- Carries a welding robot's tool drive and swings ±135° in the forearm's fork.
- Datum: crossing of bend and twist axes; "down" is to the tool, "near" and "far" lie along the bend axis.
- Bend reducer's hub, 41 far: 50 pilot, eight M6 on a 36 circle. Peak 178 Nm.
- Trunnion, 80 near: 34 pilot with a 34 × 1 O-ring, four M5 32 mm from its axis; it brings in a bevel pinion.
- A 47 × 7 end cap closes the bevel gears' room, 36 up.
- Twist reducer, 103 down: 110 case, eight M4 on a 100 circle. Peak 48 Nm.
- Nose, 106 down: four M6 on a 94 square.
- Layshaft, parallel to the twist axis, 54 near: two 12 × 24 × 6 bearings, undersides 76 and 31 down. It links bevel wheel and spur gears (35 and 77 across).
- A 48 mm tube on the twist axis turns in a 48 × 65 × 8 seal; the torch cable comes through from above.
- Fork: 168 mm between prongs; a boss on the far one stands at 47, 126 mm across there and 131 at its root.
- Homing: with the tool in line with the forearm, a 6 mm gauge pin joins the housing to a hole in that boss, 51 mm from the bend axis.
- Gears run in grease. Splashes outside.
- 400 a year.

The torch cable wants the middle, so the gears go to one side. The housing becomes a lower block with two cheeks, 54 mm apart, and the cable passes between them. The near cheek is deep enough to hold the layshaft; the far one is 17 mm thick and bolts to the bend reducer.

This is a small, light part with close outer shapes, so I have it investment cast in A356-T6 and mill the rooms and seats. The twist reducer's seat, the spur gears' rooms and the lower layshaft bearing are all cut from below, which helps to hold the 54 mm gear centres. The upper layshaft bearing is bored from above, and half of any offset between the two bearings reaches the spur gears, so their seats must be in line to 0.05 mm.

The hub's M6 threads are 14 mm long. At the 178 Nm peak each screw sees 178 / (8 × 0.018) = 1,240 N. The cheeks' outer faces end at 80 near and 44 far, 4 and 3 mm clear of the fork. The block reaches 62 far, past the face of the fork's boss, but it starts 78 down and so passes at least 12 mm outside that boss. One thread at the bevel gears and one at the spur gears let grease in and out.

The model, in CadQuery:

```python
"""Wrist housing."""

import math
import cadquery as cq

STOCK = 3                                       # machining stock on castings
LEAD = 0.8                                      # lead-in chamfer of seats and spigots
TIGHT = 0.01                                    # comes off the seat of a pressed bearing
SQUEEZE = 0.8                                   # what is left of an O-ring's cord or a rubber gasket's thickness
PITCH = {3: 0.5, 4: 0.7, 5: 0.8, 6: 1, 8: 1.25, 10: 1.5, 12: 1.75, 16: 2, 20: 2.5}
DRILL_POINT = 140


def up(z, x=0, y=0):
    return cq.Plane((x, y, z), (1, 0, 0), (0, 0, 1))


def down(z, x=0, y=0):
    return cq.Plane((x, y, z), (1, 0, 0), (0, 0, -1))


def near(y, x=0, z=0):
    return cq.Plane((x, y, z), (1, 0, 0), (0, -1, 0))


def far(y, x=0, z=0):
    return cq.Plane((x, y, z), (1, 0, 0), (0, 1, 0))


def front(x, y=0, z=0):
    return cq.Plane((x, y, z), (0, 1, 0), (1, 0, 0))


def rear(x, y=0, z=0):
    return cq.Plane((x, y, z), (0, -1, 0), (-1, 0, 0))


def polar(r, degrees, x=0, y=0):
    return x + r * math.cos(math.radians(degrees)), y + r * math.sin(math.radians(degrees))


def bolt_circle(pcd, count, first=0):
    return [polar(pcd / 2, first + 360 * k / count) for k in range(count)]


def grid(xs, ys):
    return [(x, y) for x in xs for y in ys]


def turned(plane, profile, spots):
    """Revolves a half section of (radius, height) about the plane's normal, at each of the spots."""
    tool = cq.Workplane("XZ").polyline(profile).close().revolve(360, (0, 0), (0, 1)).val()
    return cq.Workplane(plane).pushPoints(spots).eachpoint(lambda spot: tool.moved(spot), True)


def seat(plane, d, depth, fit=True):
    """A round recess; a fit is H7 and has a lead-in."""
    r = d / 2
    mouth = [(r, -LEAD), (r + LEAD, 0)] if fit else [(r, 0)]
    return turned(plane, [(0, -depth), (r, -depth), *mouth, (0, 0)], [(0, 0)])


def o_ring_recess(plane, size):
    """The step at the mouth of a seat in which an O-ring lies round the spigot."""
    return seat(plane, size[0] + 2.7 * size[1], SQUEEZE * size[1], False)


def pilot(d, depth, kind):
    """Diameter and full depth of the drill that starts the holes."""
    if kind.startswith("tap"):
        return round(d - PITCH[d] + 0.01, 1), depth + 3 * PITCH[d]
    return (d - 0.3, depth + 2) if kind == "ream" else (d, depth)


def holes(plane, spots, d, depth, kind="drill"):
    """Holes with a drill point; kind: drill, ream, tap, tap through."""
    drill_d, drill_depth = pilot(d, depth, kind)
    point = drill_d / 2 / math.tan(math.radians(DRILL_POINT / 2))
    section = [(0, -drill_depth - point), (drill_d / 2, -drill_depth)]
    if drill_d < d:
        full = depth + (2 * PITCH[d] if kind == "tap through" else 0)
        section += [(drill_d / 2, -full), (d / 2, -full)]
    return turned(plane, [*section, (d / 2, 0.5), (0, 0.5)], spots)


ZERO_D = 6                                      # each axis is homed with a gauge pin in two reamed holes, one on each side of the joint
SEAL_D, SEAL_W = 65, 8                          # lip seal on the 48 mm tube
HD_HUB_D = 50
HD_HUB_BOLTS = bolt_circle(36, 8)
BEND_ZERO_R = 51
NOSE_TOP = -78
NOSE_SPLIT = -106
NOSE_CORNERS = [(62, -52), (62, 48), (48, 62), (-48, 62), (-62, 48), (-62, -52), (-44, -76), (44, -76)]
NOSE_BOLTS = grid((-47, 47), (-47, 47))
CHEEK_Y, BEND_CHEEK_Y, TWIST_CHEEK_Y = 27, 44, -80
SPUR_MODULE, PINION_TEETH, GEAR_TEETH = 1, 33, 75
LAYSHAFT_Y = -SPUR_MODULE * (PINION_TEETH + GEAR_TEETH) / 2
SMALL_BEARING = (12, 24, 6)                     # 6901
LAY_BEARING_Z = (-76, -31)                      # undersides of the layshaft's bearings
TWIST_CASE_D = 110
TWIST_CASE_Z = (-141, -103)
TWIST_CASE_BOLTS = [polar(50, side + a) for side in (0, 180) for a in (-45, -15, 15, 45)]
TRUNNION_PILOT_D, TRUNNION_BOLTS = 34, [polar(32, a) for a in (-25, 25, 155, 205)]
TRUNNION_O_RING = (TRUNNION_PILOT_D, 1)
GEAR_CAP_D, GEAR_CAP_Z = 47, 36
WRIST_WORK = {
    "split face": cq.Workplane(down(NOSE_SPLIT)).center(0, 10).rect(140, 160).extrude(STOCK + 1.5),
    "reducer seat": seat(down(NOSE_SPLIT), TWIST_CASE_D, TWIST_CASE_Z[1] - NOSE_SPLIT),
    "reducer threads": holes(down(TWIST_CASE_Z[1]), TWIST_CASE_BOLTS, 4, 13, "tap"),
    "gear room": seat(down(NOSE_SPLIT), 84, 18, False),
    "pinion room": seat(down(NOSE_SPLIT, 0, LAYSHAFT_Y), 38, 18, False),
    "layshaft room": seat(down(NOSE_SPLIT + 18, 0, LAYSHAFT_Y), 27, 10, False),
    "seal seat": seat(down(NOSE_SPLIT + 18), SEAL_D, SEAL_W),
    "torch way": seat(down(NOSE_SPLIT + 26), 52, 3, False),
    "lower bearing seat": seat(down(NOSE_SPLIT + 28, 0, LAYSHAFT_Y), SMALL_BEARING[1] - TIGHT, LAY_BEARING_Z[0] + SMALL_BEARING[2] - NOSE_SPLIT - 28),
    "nose threads": holes(down(NOSE_SPLIT), NOSE_BOLTS, 6, 15, "tap"),
    "cap face": cq.Workplane(up(GEAR_CAP_Z)).center(0, -55).rect(100, 70).extrude(STOCK + 1.5),
    "bevel room": seat(up(GEAR_CAP_Z, 0, LAYSHAFT_Y), 45, GEAR_CAP_Z + 24, False),
    "cap seat": seat(up(GEAR_CAP_Z, 0, LAYSHAFT_Y), GEAR_CAP_D, 7),
    "upper bearing seat": seat(up(-24, 0, LAYSHAFT_Y), SMALL_BEARING[1] - TIGHT, -24 - LAY_BEARING_Z[1]),
    "layshaft way": holes(up(LAY_BEARING_Z[1], 0, LAYSHAFT_Y), [(0, 0)], 21, 40),
    "twist cheek": cq.Workplane(near(TWIST_CHEEK_Y)).center(0, -25).rect(120, 150).extrude(STOCK + 1.5),
    "trunnion seat": seat(near(TWIST_CHEEK_Y), TRUNNION_PILOT_D, 14),
    "O-ring recess": o_ring_recess(near(TWIST_CHEEK_Y), TRUNNION_O_RING),
    "trunnion threads": holes(near(TWIST_CHEEK_Y), TRUNNION_BOLTS, 5, 13, "tap"),
    "bend cheek": cq.Workplane(far(BEND_CHEEK_Y)).circle(40).extrude(STOCK + 1.5),
    "hub seat": seat(far(BEND_CHEEK_Y), HD_HUB_D, 3),
    "hub threads": holes(far(BEND_CHEEK_Y - 3), HD_HUB_BOLTS, 6, 14, "tap through"),
    "zero hole": holes(far(BEND_CHEEK_Y - 1, z=-BEND_ZERO_R), [(0, 0)], ZERO_D, BEND_CHEEK_Y - CHEEK_Y, "ream"),
    "grease thread": holes(rear(-42, LAYSHAFT_Y, 10), [(0, 0)], 6, 20, "tap through"),  # grease goes from the bevel pair down to the spur pair
    "vent thread": holes(front(62, 0, -89), [(0, 0)], 8, 20, "tap through"),
}


def wrist_casting():
    nose = (
        cq.Workplane(up(NOSE_SPLIT - STOCK))
        .polyline(NOSE_CORNERS).close()
        .extrude(NOSE_TOP - NOSE_SPLIT + STOCK)
        .edges("|Z").fillet(6)
        .faces(">Z").edges().fillet(4)
    )
    twist_cheek = (
        cq.Workplane(near(-CHEEK_Y))
        .polyline([(-42, -92), (42, -92), (42, GEAR_CAP_Z + STOCK), (-42, GEAR_CAP_Z + STOCK)]).close()
        .extrude(STOCK - TWIST_CHEEK_Y - CHEEK_Y)
        .edges("|Y and >Z").fillet(18)
    )
    # the flanks are tangent to the round top and to the small corners at the foot
    lean = math.atan2(88, -48) - math.acos((4 - 40) / math.hypot(48, 88))
    c, s = math.cos(lean), math.sin(lean)
    bend_cheek = (
        cq.Workplane(near(CHEEK_Y))
        .moveTo(-48, -92)
        .lineTo(48, -92)
        .tangentArcPoint((48 + 4 * c, -88 + 4 * s), relative=False)
        .lineTo(40 * c, 40 * s)
        .threePointArc((0, 40), (-40 * c, 40 * s))
        .lineTo(-48 - 4 * c, -88 + 4 * s)
        .tangentArcPoint((-48, -92), relative=False)
        .close()
        .extrude(CHEEK_Y - BEND_CHEEK_Y + 1)
        .faces("<Y or >Y").edges().fillet(3)
    )
    boss = cq.Workplane(far(BEND_CHEEK_Y + 2)).circle(68 / 2).extrude(-6)
    return nose.union(twist_cheek).union(bend_cheek).union(boss)


housing = wrist_casting()
for tool in WRIST_WORK.values():
    housing = housing.cut(tool)

result = housing
```
